Design the link that passes a drive's pull to a prosthetic finger and fails first when the finger is overloaded. It joins a 2 mm pin in the drive's nut to a 2.5 mm pin in the finger, 12 mm apart and parallel. The nut's slot is 4.2 mm wide, and the finger leaves 8.4 mm between its cheeks. In use it pulls with 215 N and also keeps the nut from turning, against 74 N·mm from the thread; at rest it may hold 440 N. It must part below 1 kN, before pins and nylon eyes are harmed. Clinics replace it, so it should be cheap; 600 a year go into new hands.

Parting load is strength times area, so the area has to be small, exact and easy to measure. I mill the link from C360 brass bar, 4 mm wide and 2.4 mm deep at the waist, and cut a 3 mm window through its middle. Two bars of 0.5 x 2.4 mm remain. At 400 MPa they part at 2.4 x 400 = 0.96 kN. That leaves only 4%, and thin half-hard bar can reach 470 MPa: the link as drawn would then hold until 2.4 x 470 = 1.13 kN, which is too much. So a sample of each brass bar must be pulled before links are made from it, and the window widened where the brass is stronger, until strength times area is 0.96 kN again. At 470 MPa that takes a window of 3.15 mm.

In use the pull gives 215 / 2.4 = 90 MPa. The thread's twist bends the bars and adds about 120 MPa. Keeping the bars apart at the edges serves here: a single bar of the same area in the middle would resist the twist less well.

The eyes have 0.8 mm of wall round reamed holes, and run into the waist with 2 mm radii. The window is finished last, as its width sets the fuse.

CAD program (build123d, mm):

```python
"""Fuse link. Two straight bars beside a window part when a finger is overloaded."""

import math
from build123d import *

PIN_D = 2
DRIVE_PIN_D = 2.5
LINK_L, LINK_W, LINK_WALL, LINK_WAIST, LINK_WINDOW = 12, 4, 0.8, 2.4, (5.4, 3)
CUT = Mode.SUBTRACT


def heading(a, b):
    return math.degrees(math.atan2(b[1] - a[1], b[0] - a[0]))


def peg(d, start, way, length):
    return Solid.make_cylinder(d / 2, length, Plane(start, z_dir=way))


def cross_hole(d, at, width=40):
    return peg(d, (-width / 2, *at), (1, 0, 0), width)


def strap(points, width):
    """A face of even width along points, round at its ends and knees."""
    with BuildSketch(mode=Mode.PRIVATE) as sketch:
        for a, b in zip(points, points[1:]):
            with Locations(((a[0] + b[0]) / 2, (a[1] + b[1]) / 2)):
                SlotCenterToCenter(math.dist(a, b), width, rotation=heading(a, b))
    return sketch.sketch


def link_outline():
    with BuildSketch(mode=Mode.PRIVATE) as sketch:
        Rectangle(LINK_WAIST, LINK_L, align=(Align.CENTER, Align.MIN))
        for y, d in ((0, PIN_D), (LINK_L, DRIVE_PIN_D)):
            with Locations((0, y)):
                Circle(d / 2 + LINK_WALL)
        fillet([v for v in sketch.vertices() if abs(abs(v.X) - LINK_WAIST / 2) < 0.01], 2)
    return sketch.sketch


def link_window():
    width, half = LINK_WINDOW[1], (LINK_WINDOW[0] - LINK_WINDOW[1]) / 2
    return Plane.XZ * strap([(0, LINK_L / 2 - half), (0, LINK_L / 2 + half)], width)


window = True

with BuildPart() as link:
    extrude(Plane.YZ * link_outline(), LINK_W / 2, both=True)
    for z, d in ((0, PIN_D), (LINK_L, DRIVE_PIN_D)):
        add(cross_hole(d, (0, z)), mode=CUT)
    if window:
        extrude(link_window(), LINK_WAIST, both=True, mode=CUT)

result = link.part
```
